Each pole of a 12 kV breaker is closed by an insulating pull rod, and this piece joins the rod's lower end to a rocker and lets a fitter set the contact gap by turning the rod; output is 4,500 a year. From the axis of the 10 mm joint pin, the rod's metal insert starts 29 mm above, with an M12 thread 22 mm deep and a 6 mm high M12 locknut beneath it. The rocker's eye is 10 mm thick, 27 mm high and 32 mm long, and swings about 9° round the pin, which has 19.1 mm between its head and its clip; the joint pushes up with 3100 N when closed and pulls the rod down sharply on opening, 10,000 times.

The rod must be adjustable above and hinged below, so I combine an M12 stud with a fork. It is turned from C45 bar, then slotted, reamed and zinc-plated.

The slot is 10.5 mm wide, leaving the rocker 0.25 mm on each side. It runs 15.5 mm above the pin, because the eye reaches 13.5 mm and also tilts. The 30 mm body is milled flat outside to 18.5 mm, as the pin offers only 19.1 mm. That leaves two prongs of 4 mm, which the pin loads with 3100/(2 × 4 × 10) = 39 MPa.

The stud stands 18 mm deep in the insert, one and a half diameters. One turn of the rod shifts the setting by the thread's pitch, 1.75 mm. A relief of 9.6 mm diameter ends the thread cleanly at the shoulder. It is the stud's weakest section, and 3100 N gives 3100/72 = 43 MPa there. The web between slot and shoulder is loaded harder: it is 4.45 mm thick, and each prong bends it with 1550 N at 7.25 mm from the axis, which gives 1550 × 7.25/(30 × 4.45²/6) = 113 MPa. C45 yields at about 305 MPa, so the jerk of opening may reach 2.7 times the closed load, about 8400 N; it has yet to be measured.

The part in build123d (millimetres):

```python
"""Rod fork, stud up, about the pull rod's axis.

Heights are the breaker's: the joint pin's axis runs along x at z = 80.05, not at z = 0.
"""

import math
from build123d import *

def polar(centre, radius, angle):
    return (centre[0] + radius * math.cos(math.radians(angle)), centre[1] + radius * math.sin(math.radians(angle)))


def heading(start, end):
    return math.degrees(math.atan2(end[1] - start[1], end[0] - start[0])) % 360


def knee(a, reach_a, b, reach_b, side):
    """Where two links from a and b meet: left (1) or right (-1) of the line from a to b."""
    span = math.dist(a, b)
    return polar(a, reach_a, heading(a, b) + side * math.degrees(math.acos((reach_a**2 + span**2 - reach_b**2) / (2 * reach_a * span))))


POLE_Y = 315
FORK_TOP = 127
RELIEF_D, RELIEF_L = 9.6, 3  # of the M12 threads
MAIN = (138, 175)
ROCKER = (222, 86)
CRANK_T = 10
PIN_D, LINK_L, LINK_T = 10, 61.5, 4
FORK_IN = CRANK_T / 2 + 0.25
FORK_OUT = FORK_IN + LINK_T
POLE_CRANK, POLE_ANGLE = 35.5, 229  # the crank on the main shaft that drives the rocker: its radius, and its angle with the breaker open
ROCKER_FRONT, ROCKER_REAR = ROCKER[0] - MAIN[0], POLE_Y - ROCKER[0]


def toggle(turn):
    """Crank pin, rocker's front pin and pull rod's pin when the main shaft has turned so far."""
    crank = polar(MAIN, POLE_CRANK, POLE_ANGLE + turn)
    front = knee(ROCKER, ROCKER_FRONT, crank, LINK_L, 1)
    return crank, front, (POLE_Y, ROCKER[1] + ROCKER_REAR * math.tan(math.radians(heading(front, ROCKER))))


CRANK_PIN, ROCKER_PIN, ROD_PIN = toggle(0)


def outline(*corners):
    """A polygon; a third number rounds that corner."""
    with BuildSketch() as sketch:
        Polygon(*[c[:2] for c in corners], align=None)
        for c in corners:
            if len(c) == 3:
                fillet(sketch.vertices().sort_by_distance((c[0], c[1], 0))[0], c[2])
    return sketch.sketch


def oblong(u0, u1, v0, v1, radius=None):
    return outline(*[c + (radius,) * bool(radius) for c in ((u0, v0), (u1, v0), (u1, v1), (u0, v1))])


def rounds(d, *centres):
    with BuildSketch() as sketch:
        with Locations(*(centres or [(0, 0)])):
            Circle(d / 2)
    return sketch.sketch


def half(*corners):
    """Half the section (radius, z) of a round piece."""
    return Plane.XZ * outline(*corners)


def level(z):
    return Plane.XY.offset(z)


def side_on(x):
    """Sketch plane (y, z); it extrudes toward +x."""
    return Plane.YZ.offset(x)


def turned(*corners):
    with BuildPart() as piece:
        revolve(half(*corners), Axis.Z)
    return piece.part


FORK_TIP, FORK_DEPTH, FORK_SHOULDER = ROD_PIN[1] - 12, 27.5, 100


def stud_end(shoulder, tip):
    """Corners of an M12 stud, from its relief to the axis."""
    r = RELIEF_D / 2
    return [(r, shoulder), (r, shoulder + RELIEF_L), (6, shoulder + RELIEF_L), (6, tip - 1.2), (r, tip), (0, tip)]


def rod_fork_blank():
    return turned((0, FORK_TIP), (14, FORK_TIP), (15, FORK_TIP + 1), (15, FORK_SHOULDER), *stud_end(FORK_SHOULDER, FORK_TOP))


with BuildPart() as fork:
    add(rod_fork_blank())
    for x0, x1 in ((-15, -FORK_OUT), (-FORK_IN, FORK_IN), (FORK_OUT, 15)):
        extrude(level(FORK_TIP) * oblong(x0, x1, -15, 15), FORK_DEPTH, mode=Mode.SUBTRACT)
    extrude(side_on(-15) * rounds(PIN_D, (0, ROD_PIN[1])), 30, mode=Mode.SUBTRACT)

result = fork.part
```
